This is the band of a strap that ties a battery to a quadcopter's roof. It goes round the pack and the plate under it, through a loose buckle, and back on itself, where hook tape 50 mm long grips loop tape. Packs run from 35 × 33 to 38 × 42 mm in section, and the plate with its pad is 3.5 mm thick and 26 mm wide.

One end stays on the buckle for good. The buckle's bars are 3 × 3 mm with edges rounded to 0.9 mm, its opening is 21 mm wide, and it is 15 mm long overall. It must swing freely. Under the roof there is 5.5 mm of height for the band to pass. The pack pulls with up to 20 N. Users tug the free end with gloves on and in the wet; 10,000 are needed a year.

Going round the largest pack and the plate takes about 162 mm, and the 50 mm of hook tape must still land behind the buckle. With the buckle, the strap is 250 mm long from end to end, which covers both and leaves some to spare.

Nylon webbing 20 mm wide runs with 1 mm to spare in the 21 mm opening. At 1 mm thick it carries 20 N at 1 MPa. It is cut hot, so the ends don't fray.

The fixed end wraps the buckle's bar in an eye of 1.95 mm inner radius. The bar's rounded corners reach 1.75 mm from its centre, so it turns freely. The end then lies back on the band for 7.5 mm, which gives the seam its place. The free end is rounded to 10 mm radius, so it threads easily and has no corners to lift.

The part in CadQuery (millimetres):

```python
"""Strap webbing. Its tab is folded back on it; the other end runs round the buckle's bar, and that flap is sewn down."""

import math
import cadquery as cq

STRAP_WIDE, TAPE = 20, 1
STRAP_FOLD, TAB_LONG = -172, 60
FLAP_END, FLAP_GAP, RAMP_ANGLE = -12, 0.05, 60
BAR = 3
BAR_EDGE = 0.9
BAR_FLAT = BAR / 2 - BAR_EDGE
EYE_RADIUS = round(BAR_FLAT * math.sqrt(2) + BAR_EDGE + 0.2, 2)  # the bar's corners turn freely in it
EYE_Z = TAPE + EYE_RADIUS
FOLD_RADIUS = TAPE


def flap_ramp():
    """The straight between the eye and the bend that lays the flap down: its length, and the x where the flap begins."""
    a, eye, bend = math.radians(RAMP_ANGLE), EYE_RADIUS + TAPE / 2, FOLD_RADIUS + TAPE / 2
    drop = EYE_Z + eye * math.cos(a) - (1.5 * TAPE + FLAP_GAP) - bend * (1 - math.cos(a))
    long = drop / math.sin(a)
    return long, -(eye + bend) * math.sin(a) - long * math.cos(a)


def loop_end(radius):
    """Where the loop round the bar runs out into the ramp."""
    a = math.radians(RAMP_ANGLE)
    return -radius * math.sin(a), EYE_Z + radius * math.cos(a)


def knee_start(radius):
    """Where the ramp runs into the bend that lays the flap down."""
    a = math.radians(RAMP_ANGLE)
    return flap_x + radius * math.sin(a), knee_z - radius * math.cos(a)


tab_tip = STRAP_FOLD + TAB_LONG
tab_z = TAPE + 2 * FOLD_RADIUS
flap_x = flap_ramp()[1]
flap_z = TAPE + FLAP_GAP  # underside of the flap
knee_z = flap_z + TAPE + FOLD_RADIUS

webbing = (
    cq.Workplane("XZ")
    # outer side of the tape, from the tab's tip to the flap's end
    .moveTo(tab_tip, tab_z + TAPE)
    .lineTo(STRAP_FOLD, tab_z + TAPE)
    .tangentArcPoint((STRAP_FOLD, 0), relative=False)
    .lineTo(0, 0)
    .tangentArcPoint(loop_end(EYE_RADIUS + TAPE), relative=False)
    .lineTo(*knee_start(FOLD_RADIUS))
    .tangentArcPoint((flap_x, flap_z + TAPE), relative=False)
    .lineTo(FLAP_END, flap_z + TAPE)
    # and back along the inner side
    .lineTo(FLAP_END, flap_z)
    .lineTo(flap_x, flap_z)
    .tangentArcPoint(knee_start(FOLD_RADIUS + TAPE), relative=False)
    .lineTo(*loop_end(EYE_RADIUS))
    .tangentArcPoint((0, TAPE), relative=False)
    .lineTo(STRAP_FOLD, TAPE)
    .tangentArcPoint((STRAP_FOLD, tab_z), relative=False)
    .lineTo(tab_tip, tab_z)
    .close()
    .extrude(STRAP_WIDE / 2, both=True)
)

# the tab's round tip
tip = cq.Workplane("XY", origin=(tab_tip - STRAP_WIDE / 2, 0, tab_z))
waste = tip.box(STRAP_WIDE, 2 * STRAP_WIDE, TAPE, centered=(False, True, False)).cut(
    tip.circle(STRAP_WIDE / 2).extrude(TAPE)
)

result = webbing.cut(waste)
```
